When a delivery robot backs into its charger, the charger's springs push on two live contacts. They sit in a plastic block inside the rear panel. This part backs the block and takes the push.

Datum: the block's centre, x across, y up; depth is from the panel's inner face.
- Block: 72 × 50, 3 deep. A boss of 6.4 diameter stands 6.5 out of the middle of its back.
- Live screw heads on its back: 5.7 diameter, 1.65 high, at x ±12, y ±13.5. Leads of 3 leave at x 0, y ±13.5.
- M4 studs on the panel at x ±29, y ±13.5, ending at a depth of 16.
- Room: 80 wide, 22 deep.
- Load: 300 N inward (142 kg at 0.1 m/s, stopped in 5 mm).
- Nothing live may touch it.
- Damp air near the floor. 1,000 a year.

The push has to reach the four studs without bending the plastic, and the backing must clear everything live. A flat steel plate does it: S235, 4.76 mm thick, laser-cut, tumbled and zinc plated.

It has the block's outline, 72 × 50 mm, and so supports it right to the edge. Two slots, 33 × 9 mm, leave 1.6 mm of air round the screw heads and let the leads out. A 9 mm hole clears the boss. Four 5 mm holes go over the studs with play for their welding tolerance.

The weakest section is the middle, where slots and hole leave 23 of the 50 mm. With 300 N at mid-span between studs 58 mm apart, it sees 4,350 N mm / 87 mm³ = 50 MPa.

Block and plate together are 7.8 mm deep, which leaves 8 mm of stud for the nuts.

The part in build123d (millimetres):

```python
"""Dock plate. Backs the block; its windows keep clear of the live screws.

z = 0 is the face against the block, at a depth of 3 from the panel; depth grows toward -z.
"""

from build123d import *

HEAVY = 4.76
WIDE = {3: 4, 4: 5, 6: 7}  # clearance holes by thread, for parts that meet a weldment
BOSS_D = 6.4
SIDES = (1, -1)
DOCK_PITCH = 27
DOCK = (72, 50)
DOCK_STUDS = (58, DOCK_PITCH)
CONTACT_W = 9
CONTACT_SCREWS = 24


def grid(pitch, centre=(0, 0)):
    """The four corners of a rectangle."""
    return [(centre[0] + s * pitch[0] / 2, centre[1] + t * pitch[1] / 2) for t in SIDES for s in SIDES]


with BuildPart() as plate:
    with BuildSketch():
        RectangleRounded(*DOCK, 5)
        Circle(BOSS_D / 2 + 1.3, mode=Mode.SUBTRACT)
        with GridLocations(0, DOCK_PITCH, 1, 2):
            SlotCenterToCenter(CONTACT_SCREWS, CONTACT_W, mode=Mode.SUBTRACT)
        with Locations(grid(DOCK_STUDS)):
            Circle(WIDE[4] / 2, mode=Mode.SUBTRACT)
    extrude(amount=-HEAVY)

result = plate.part
```
